- Collects oil that leaves the outside of a stator core, and sprays it inward on the winding's crown.
- Datum: core end face z = 0, motor axis; mm.
- Core: 24 oil grooves, 3 wide, open at z = 0 outside radius 115.5; so do 4 notches, 8 wide, outside radius 113.5.
- Housing: bore 233 across from the core to z = 18, with a short lead-in to 234 at the core. At z = 18 six stops begin, 4 wide, reaching in to radius 112.2, at 5°, 78°, 122°, 188°, 244° and 332°.
- Winding crown: outside radius 106, 27 high. The jets must keep their angles to it.
- O-ring: 229 x 2.5, against the housing bore.
- Oil: up to 3 bar at the supply, near 100 °C; starts from -40 °C.
- The ring slides in along the axis before the stator.
- 150,000 a year.

Oil arrives at 28 places round the core and must leave as aimed jets, so the ring forms a closed channel with small outlets. I mould it in PPS with 40% glass, which keeps its shape in hot oil and cannot short the winding.

- **Channel:** a wall about 2 mm thick stands on the core at radius 108, 2 mm clear of the crown. Between it and the housing lies the channel.
- **Jets:** twelve notches in the wall's foot, 1.6 mm wide and 2 mm high, 30° apart. The core's face closes them, so the mould needs no side cores for them.
- **Seal:** the O-ring groove leaves 2 mm for the 2.5 mm cord, a squeeze of 20%.
- **Hold:** the ring is 18 mm high and fills the space between core and stops. At the full 3 bar, oil would lift it with 0.3 x 4,600 mm² = 1.4 kN, which the six stops take.
- **Aim:** two lugs straddle the stop at 5° with about 0.5 mm of play on each side.

The model, in CadQuery:

```python
"""Crown oil ring."""

import cadquery as cq

DRAFT = 1.5
ROOM_RIBS = [5, 78, 122, 188, 244, 332]
STATOR_R = 118
OIL_RING_R, OIL_RING_LENGTH, OIL_RING_CORD, CORE_SHOULDER = 108, 18, 2.5, 1.5

OIL_RING_LIP = OIL_RING_LENGTH - 2
OIL_RING_STEP = OIL_RING_LIP - 1.4 * OIL_RING_CORD


def round_rim(body, radius, fillet):
    """Rounds the one circular edge of the given radius."""
    return body.edges("%CIRCLE").filter(lambda e: abs(e.radius() - radius) < 0.01).fillet(fillet)


def make_oil_ring(seat_radius):
    """Stands on the core's face and dams the oil from its grooves, which leaves through the notches as jets.
    An O-ring lies in the groove between its rim and its lip."""
    rim_r, neck_r, step, top = seat_radius - 0.25, seat_radius - 0.8 * OIL_RING_CORD, OIL_RING_STEP, OIL_RING_LENGTH
    ring = (
        cq.Workplane("XZ")
        .polyline([
            (OIL_RING_R, 0), (OIL_RING_R + 2, 0), (OIL_RING_R + 2.3, step - 2), (rim_r - 0.05, step - 2), (rim_r, step),
            (neck_r, step), (neck_r, OIL_RING_LIP), (rim_r, OIL_RING_LIP), (rim_r - 0.05, top), (neck_r - 2, top),
            (neck_r - 2.1, step), (OIL_RING_R + 0.35, step),
        ])
        .close()
        .revolve(360, (0, 0, 0), (0, 1, 0))
    )
    ring = round_rim(ring, OIL_RING_R + 2.3, 0.8)
    ring = round_rim(ring, neck_r - 2.1, 0.5)
    ring = round_rim(ring, OIL_RING_R + 0.35, 1.5)
    notches = cq.Workplane("XY").polarArray(OIL_RING_R + 1, 15, 360, 12).rect(6, 1.6).extrude(2, taper=3)
    return ring.cut(notches)


def make_crown_oil_ring():
    """Two lugs straddle one of the housing's stops, and so aim the jets."""
    seat_r = STATOR_R - CORE_SHOULDER
    outlines = (
        cq.Sketch()
        .push([(seat_r - 3, side * 4.5) for side in (-1, 1)])
        .rect(1.8, 4)
        .reset()
        .vertices()
        .fillet(0.5)
    )
    lugs = (
        cq.Workplane("XY", origin=(0, 0, OIL_RING_LENGTH))
        .placeSketch(outlines)
        .extrude(3, taper=DRAFT)
        .rotate((0, 0, 0), (0, 0, 1), ROOM_RIBS[0])
    )
    return make_oil_ring(seat_r).union(lugs)


result = make_crown_oil_ring()
```
